The top case of a small servo covers the gears, holds the output's upper bearing and carries the mounting flanges; 20,000 are needed a year. Heights are from the servo's underside, y from mid-length: it closes a 20.1 x 40.1 mm case at z 20.4 (rebate 19 x 39, 0.8 deep), with 2 mm thread-forming screws at (±7.5, ±17.7) reaching z 31.4, and holds a 6 x 10 x 3 mm bearing at y 10, z 34.7, loaded with 114 N, and 3.6 x 1.6 mm pin bushes at y -1 and -10, z 34.5. A gear deck with its top at z 24.9 has 1.3 mm dowels, 2.5 tall, at (±7.6, 3.5); the 16.56 mm output gear turns at y 10, z 29 to 32, and its 24 degree lug (radius 7, up to z 34.4) must stop 100 degrees each side of +y under 0.54 N m. Compound gears up to 14.22 mm across turn at y -1 and -10, and reach z 34.4. The frame meets it at z 25.6, with 4.5 mm holes at 48 x 10.

One moulding in PA6-GF30 can hold the bearing, both bushes, the stops and the flanges in line. The mould parts at z 25.6, the underside of the flanges, with 0.6 degree of draft each way.

Walls are about 1.4 mm and the roof is 1.1 mm. Twelve crush ribs grip the bearing, 0.1 mm tight on the diameter, so the seat needs no boring. The 7.5 mm shaft hole above it clears the inner ring, and the remaining 0.9 mm web backs the outer one.

Four corner posts run down to the middle case. Their holes are 2.2 mm up to z 24.9, then a 1.8 mm pilot, which gives each screw 6.5 mm of thread. Two more posts take the dowels between three ribs each.

The stop shoulders begin 5.3 mm from the shaft, so the 10 mm bearing passes between them. The lug presses on 2.9 mm² with 90 N, about 31 MPa. The flanges are 2.1 mm thick, each with a sloping rib to the wall.

CAD program (FreeCAD, mm):

```python
"""Top case."""

import FreeCAD as App
import Part
from FreeCAD import Vector
from math import cos, hypot, radians, sin, sqrt, tan

WIDTH, LENGTH, HEIGHT = 20.1, 40.1, 37.3
CORNER_R = 1.2
WALL, INNER_R = 1.4, 0.6
DRAFT = 0.6
UPPER_SEAM = 20.4
RIM = 0.55
REBATE = 0.8
REBATE_R = 1.5
PLAY = 0.05
INNER_W, INNER_L = WIDTH - 2 * WALL, LENGTH - 2 * WALL
LEAD_IN = 0.3
OUTPUT_Y = 10
CENTRE_Y = OUTPUT_Y - 11
MOTOR_Y = CENTRE_Y - 9
SCREW_X, SCREW_Y = 7.5, 17.7
SCREW_CLEAR, SCREW_PILOT, SCREW_BOSS_D = 2.2, 1.8, 4
PILOT_Z, PILOT_DEPTHS = 24.9, {-SCREW_Y: 8.5, SCREW_Y: 7.4}  # cored up to the roof at each end
ROOF_W, ROOF_END_Y, EAVE_Z = 13.4, -16.2, 32.8
SHOULDER = [(-LENGTH / 2, 32.2), (9.5, 36.1), (LENGTH / 2, 33.3)]  # y, z of the arched side walls
SHOULDER_R, EDGE_R = 14, 1
BLEND = [(-7, 0.15), (6.7, 1), (8.4, 1), (9.9, 0.6)]  # y and reach of the blend between shoulder and roof
BOSS_FOOT_D, BOSS_TOP_D, BOSS_Z, BOSS_BLEND = 16, 13.8, 38.6, 0.8
ROOF_WALL = 1.1
EAR_SPAN, EAR_Z, EAR_T, EAR_R, EAR_W = 54.4, 25.6, 2.1, 1.8, 19.8
MOUNT_X, MOUNT_Y, MOUNT_D, MOUNT_SLOT = 10, 48, 4.5, 2.4  # standard servo mount, 48 x 10
RIB_T, RIB_H, RIB_R = 1, 1.7, 0.35
SHAFT_HOLE = 7.5
CRUSH_RIBS, CRUSH_R, CRUSH_PRESS, CRUSH_ROOM = 12, 0.6, 0.1, 0.1  # ribs that grip each bearing; press and room on the diameter
DECK_Z = 23.4
DECK_T = 1.5
DECK_TOP = DECK_Z + DECK_T
WAIST_X, WAIST_Y = 7.6, 4.5  # four places between the wheels, counted from the centre pin, where the top case bears on the deck
DOWEL_D, DOWEL_L, DOWEL_POST_D, DOWEL_CORE_L = 1.3, 2.5, 3, 8  # two dowels tie the deck's seats to those of the top case
DOWEL_RIBS, DOWEL_PRESS, DOWEL_ROOM = 3, 0.07, 0.06  # crush ribs grip them without splitting the posts
DOWELS = [(k * WAIST_X, CENTRE_Y + WAIST_Y) for k in (-1, 1)]
DECK_NIP = 0.04
PIN_D = 2
BUSH_L = 1.6
BUSH_SEAT = 3.57
BUSH_BOSS_D = 5.6
TOP_BUSH_Z = 34.5
PIN_ROOM = 0.2
OUTPUT_B = 3
OUTPUT_Z = 29
BEARING_D = 10
BEARING_B = 3
TOP_BEARING_Z = 34.7
TRAVEL, OVERRUN = 90, 10  # the controller's limit each way from neutral, and the braking room from there to the stops
LUG_ARC = 24
LUG_FOOT_R = 7
LUG_TOP_R = 6.45
STOP_R, STOP_T, STOP_Z = 5.3, 2.2, 32.3  # the shoulders that it meets; the upper bearing passes between them
ORIGIN, X_DIR, Y_DIR, Z_DIR = Vector(0, 0, 0), Vector(1, 0, 0), Vector(0, 1, 0), Vector(0, 0, 1)


def lean(height):
    """What the draft takes off a wall over this height."""
    return height * tan(radians(DRAFT))


def outline(arcs):
    """The closed wire through these arcs, with straight lines between them."""
    edges = []
    for arc, following in zip(arcs, arcs[1:] + arcs[:1]):
        edges += [arc, Part.makeLine(arc.Vertexes[-1].Point, following.Vertexes[0].Point)]
    return Part.Wire(edges)


def rounded(width, length, r, z, x=0, y=0):
    """The outline of a rectangle with rounded corners, centred on x, y."""
    a, b = width / 2 - r, length / 2 - r
    corners = [(a, b, 0), (-a, b, 90), (-a, -b, 180), (a, -b, 270)]
    return outline([Part.makeCircle(r, Vector(x + cx, y + cy, z), Z_DIR, t, t + 90) for cx, cy, t in corners])


def slot(width, z, x, y):
    """The outline of a slot along x, with its end centres 2 apart."""
    return outline([
        Part.makeCircle(width / 2, Vector(x + 1, y, z), Z_DIR, -90, 90),
        Part.makeCircle(width / 2, Vector(x - 1, y, z), Z_DIR, 90, 270),
    ])


def drafted(width, length, r, z, height, way=1, x=0, y=0):
    """A rounded block that narrows (1) or widens (-1) from z on, up or down."""
    off = way * lean(abs(height))
    foot = rounded(width, length, r, z, x, y)
    top = rounded(width - 2 * off, length - 2 * off, r - off, z + height, x, y)
    return Part.makeLoft([foot, top], True, True)


def mouth(d, size=LEAD_IN):
    """The lead-in cone of a hole that starts at z = 0 and runs up."""
    return Part.makeCone(d / 2 + size, d / 2 - 0.1, size + 0.1)


def corner_posts(d, z, height):
    """Four posts of this diameter round the case screws, each filled out into its corner."""
    reach = 2
    return [
        drafted(d + reach, d + reach, d / 2, z, height, -1, i * (SCREW_X + reach / 2), j * (SCREW_Y + reach / 2))
        for i in (-1, 1) for j in (-1, 1)
    ]


def lip():
    """The lip that enters a rebate of the middle case, down from the seam."""
    z = UPPER_SEAM - REBATE
    profile = rounded(WIDTH - 2 * (RIM + PLAY), LENGTH - 2 * (RIM + PLAY), REBATE_R, z)
    tongue = Part.Face(profile).extrude(Vector(0, 0, REBATE))
    return tongue.makeChamfer(LEAD_IN, [e for e in tongue.Edges if e.BoundBox.ZMax < z + 0.1])


def ribbed_seat(d, depth, ribs=CRUSH_RIBS, press=CRUSH_PRESS, room=CRUSH_ROOM, lead_in=LEAD_IN):
    """The room for a round piece that enters at z = 0 and goes up between crush ribs."""
    seat = Part.makeCylinder((d + room) / 2, depth)
    rib = Part.makeCylinder(CRUSH_R, depth + 2, Vector((d - press) / 2 + CRUSH_R, 0, -1))
    seat = seat.cut([rib.rotated(ORIGIN, Z_DIR, i * 360 / ribs) for i in range(ribs)])
    return seat.rotated(ORIGIN, Z_DIR, 90).fuse(mouth(d - press, lead_in))


def shoulders(width, drop=0.0):
    """All that lies under the arch of the side walls."""
    points = [(-LENGTH / 2, 0), (LENGTH / 2, 0)] + [(y, z - drop) for y, z in reversed(SHOULDER)]
    side = Part.makePolygon([Vector(-width / 2, y, z) for y, z in points + points[:1]])
    arch = Part.Face(side).extrude(Vector(width, 0, 0))
    crest = max(arch.Edges, key=lambda e: e.CenterOfMass.z)
    return arch.makeFillet(SHOULDER_R, [crest])


def roof(inset=0.0, edge_r=EDGE_R):
    """The ridge over the compound gears, bevelled along both sides and at the motor end."""
    side, end = ((a - b) / (HEIGHT - EAVE_Z) for a, b in ((WIDTH / 2, ROOF_W / 2), (LENGTH / 2, -ROOF_END_Y)))
    foot = EAVE_Z - 14
    sections = []
    for z in (foot, HEIGHT - inset):
        x = ROOF_W / 2 + side * (HEIGHT - z) - inset * hypot(1, side)
        y = ROOF_END_Y - end * (HEIGHT - z) + inset * hypot(1, end)
        corners = [(-x, y), (x, y), (x, OUTPUT_Y), (-x, OUTPUT_Y), (-x, y)]
        sections.append(Part.makePolygon([Vector(px, py, z) for px, py in corners]))
    ridge = Part.makeLoft(sections, True, True)
    if edge_r:
        ridge = ridge.makeFillet(edge_r, [e for e in ridge.Edges if e.CenterOfMass.y < OUTPUT_Y - 1 and e.CenterOfMass.z > foot + 1])
    return ridge


def shoulder_blends():
    """Fills the crease between each shoulder and the bevel of the roof. Its edges lie just under both faces."""
    side, sunk, arch = (WIDTH - ROOF_W) / 2 / (HEIGHT - EAVE_Z), 0.03, shoulders(WIDTH)
    up = Vector(-side, 0, 1).normalize()
    middle = (X_DIR + up).normalize()
    half = X_DIR.getAngle(up) / 2
    sections = []
    for y, reach in BLEND:
        upright = Part.makeLine(Vector(0, y, EAR_Z), Vector(0, y, BOSS_Z))
        z = max(v.Z for v in arch.common(upright).Vertexes) - sunk
        crease = Vector(ROOF_W / 2 + side * (HEIGHT - z) - sunk, y, z)
        start, finish = crease + X_DIR * reach, crease + up * reach
        arc = Part.Arc(start, crease + middle * (reach * (1 - sin(half)) / cos(half)), finish).toShape()
        back = crease + Vector(-1, 0, -1)
        sections.append(Part.Wire([arc, Part.makeLine(finish, back), Part.makeLine(back, start)]))
    blend = Part.makeLoft(sections, True, True)
    return [blend, blend.mirror(ORIGIN, X_DIR)]


def mount_slot(x, way):
    """A mounting hole of the ears, open to the end of the ear."""
    r, s, y = MOUNT_D / 2, MOUNT_SLOT / 2, MOUNT_Y / 2
    neck, end = way * (y + sqrt(r ** 2 - s ** 2)), way * (EAR_SPAN / 2 + 3)
    z = EAR_Z - 1
    arc = Part.Arc(Vector(x - s, neck, z), Vector(x, way * (y - r), z), Vector(x + s, neck, z)).toShape()
    sides = Part.makePolygon([Vector(x + s, neck, z), Vector(x + s, end, z), Vector(x - s, end, z), Vector(x - s, neck, z)])
    return Part.Face(Part.Wire([arc] + sides.Edges)).extrude(Vector(0, 0, EAR_T + 2))


def top_case_skin():
    """The outside of the top case, solid. The mould parts at the underside of the ears."""
    walls = drafted(WIDTH, LENGTH, CORNER_R, EAR_Z, BOSS_Z - EAR_Z)
    ridge = walls.common(roof())
    ridge = ridge.makeFillet(EDGE_R, [e for e in ridge.Edges if EAVE_Z - 0.5 < e.BoundBox.ZMin and e.BoundBox.ZMax < EAVE_Z + 1])
    skin = walls.common(shoulders(WIDTH + 2))
    # The rim of the arch, without the smooth edges that cross its crest
    rim = [
        e for e in skin.Edges
        if e.BoundBox.ZMin > EAR_Z + 1 and (abs(e.CenterOfMass.x) > 1 or abs(e.CenterOfMass.y) > 15)
    ]
    skin = skin.makeFillet(EDGE_R, rim)
    # Bearing boss
    boss = Part.makeCone(BOSS_FOOT_D / 2, BOSS_TOP_D / 2, BOSS_Z - EAVE_Z, Vector(0, OUTPUT_Y, EAVE_Z))
    boss = boss.makeFillet(EDGE_R, [e for e in boss.Edges if e.BoundBox.ZMin > BOSS_Z - 0.1])
    skin = skin.fuse(boss)
    foot = [
        e for e in skin.Edges
        if all(hypot(v.X, v.Y - OUTPUT_Y) < BOSS_FOOT_D / 2 and v.Z < BOSS_Z - 1.5 for v in e.Vertexes)
    ]
    skin = skin.makeFillet(BOSS_BLEND, foot)
    skin = skin.cut(Part.makeBox(2 * WIDTH, LENGTH, 2 * HEIGHT, Vector(-WIDTH, ROOF_END_Y - LENGTH, 0)))
    skin = skin.fuse(ridge).removeSplitter()
    skin = skin.fuse(shoulder_blends())
    # Skirt, and the lip that enters the middle case
    skin = skin.fuse(drafted(WIDTH, LENGTH, CORNER_R, EAR_Z, UPPER_SEAM - EAR_Z))
    skin = skin.fuse(lip())
    # Ears with their ribs
    ears = Part.Face(rounded(EAR_W, EAR_SPAN, EAR_R, EAR_Z)).extrude(Vector(0, 0, EAR_T))
    ears = ears.cut([mount_slot(x, way) for x in (-MOUNT_X / 2, MOUNT_X / 2) for way in (-1, 1)])
    ears = ears.makeFillet(0.25, [e for e in ears.Edges if e.BoundBox.ZMin > EAR_Z + EAR_T - 0.1])
    skin = skin.fuse(ears)
    near, far = LENGTH / 2 - 0.5, EAR_SPAN / 2 - 0.4
    points = [(near, EAR_Z + 1), (far, EAR_Z + 1), (far, EAR_Z + EAR_T + 0.1), (near, EAR_Z + EAR_T + RIB_H), (near, EAR_Z + 1)]
    rib = Part.Face(Part.makePolygon([Vector(-RIB_T / 2, y, z) for y, z in points])).extrude(Vector(RIB_T, 0, 0))
    longest = max(e.Length for e in rib.Edges)
    rib = rib.makeFillet(RIB_R, [e for e in rib.Edges if e.Length > longest - 0.01])
    return skin.fuse([rib, rib.mirror(ORIGIN, Y_DIR)]).removeSplitter()


def top_case_room():
    """The hollow of the top case."""
    mouth_z = UPPER_SEAM - REBATE
    walls = drafted(INNER_W, INNER_L, INNER_R, mouth_z, HEIGHT - mouth_z)
    room = walls.common(shoulders(WIDTH, ROOF_WALL).fuse(roof(ROOF_WALL, 0)))
    lug_z = OUTPUT_Z + OUTPUT_B
    room = room.fuse(Part.makeCone(LUG_FOOT_R + 0.3, LUG_TOP_R + 0.2, TOP_BEARING_Z - lug_z, Vector(0, OUTPUT_Y, lug_z)))
    # Bosses that hang from the roof: bearing, two bushes and the web between them
    height = HEIGHT - TOP_BEARING_Z
    bosses = [Part.makeBox(RIB_T, OUTPUT_Y - MOTOR_Y, height, Vector(-RIB_T / 2, MOTOR_Y, TOP_BEARING_Z))]
    for y, d in ((OUTPUT_Y, BOSS_TOP_D), (CENTRE_Y, BUSH_BOSS_D), (MOTOR_Y, BUSH_BOSS_D)):
        boss = Part.makeCylinder(d / 2, height).rotated(ORIGIN, Z_DIR, 90)
        bosses.append(boss.translated(Vector(0, y, TOP_BEARING_Z)))
    room = room.cut(bosses)
    # Screw posts, which stand on the middle case
    room = room.cut(corner_posts(SCREW_BOSS_D, mouth_z, HEIGHT - mouth_z))
    # Two posts for the dowels and two ribs hold the deck down
    foot, height = DECK_TOP - DECK_NIP, HEIGHT - DECK_TOP
    posts = []
    for y, width in ((CENTRE_Y + WAIST_Y, DOWEL_POST_D), (CENTRE_Y - WAIST_Y, 1.2)):
        for x in (-WAIST_X - 1, WAIST_X + 1):
            sections = [slot(width, foot, x, y), slot(width + 2 * lean(height), foot + height, x, y)]
            posts.append(Part.makeLoft(sections, True, True))
    room = room.cut(posts)
    # Shoulders for the stop lug
    turn = 90 - TRAVEL - OVERRUN - LUG_ARC / 2
    stops = []
    for y, angle in ((-STOP_T, turn), (0, 180 - turn)):
        stop = Part.makeBox(STOP_R, STOP_T, HEIGHT - STOP_Z, Vector(STOP_R, y, 0))
        stop.Placement = App.Placement(Vector(0, OUTPUT_Y, STOP_Z), App.Rotation(Z_DIR, angle))
        stops.append(stop)
    room = room.cut(stops)
    # Seats and pilot holes
    bearing = Vector(0, OUTPUT_Y, TOP_BEARING_Z)
    holes = [
        ribbed_seat(BEARING_D, BEARING_B).translated(bearing),
        Part.makeCylinder(SHAFT_HOLE / 2, BOSS_Z - TOP_BEARING_Z, bearing),
    ]
    for y in (CENTRE_Y, MOTOR_Y):
        place = Vector(0, y, TOP_BEARING_Z)
        holes += [
            Part.makeCylinder(BUSH_SEAT / 2, TOP_BUSH_Z + BUSH_L - TOP_BEARING_Z, place),
            Part.makeCylinder(PIN_D / 2 + PIN_ROOM, TOP_BUSH_Z + BUSH_L + PIN_ROOM - TOP_BEARING_Z, place),
            mouth(BUSH_SEAT).translated(place),
        ]
    hole, core = (DOWEL_D - DOWEL_PRESS) / 2 - 0.05, DOWEL_CORE_L - DOWEL_L
    for x, y in DOWELS:
        seat = ribbed_seat(DOWEL_D, DOWEL_L + 0.2, DOWEL_RIBS, DOWEL_PRESS, DOWEL_ROOM, 0.25)
        holes += [
            seat.translated(Vector(x, y, foot)),
            Part.makeCone(hole, hole - lean(core), core, Vector(x, y, foot + DOWEL_L + 0.2)),
        ]
    for y, depth in PILOT_DEPTHS.items():
        for x in (-SCREW_X, SCREW_X):
            clear = PILOT_Z - mouth_z
            holes += [
                Part.makeCone(SCREW_CLEAR / 2 + lean(clear), SCREW_CLEAR / 2, clear, Vector(x, y, mouth_z)),
                Part.makeCone(SCREW_PILOT / 2, SCREW_PILOT / 2 - lean(depth), depth, Vector(x, y, PILOT_Z)),
                mouth(SCREW_PILOT, (SCREW_CLEAR - SCREW_PILOT) / 2).translated(Vector(x, y, PILOT_Z)),
            ]
    for piece in holes:
        room = room.fuse(piece)
    return room


result = top_case_skin().cut(top_case_room()).removeSplitter()
Part.show(result)
```
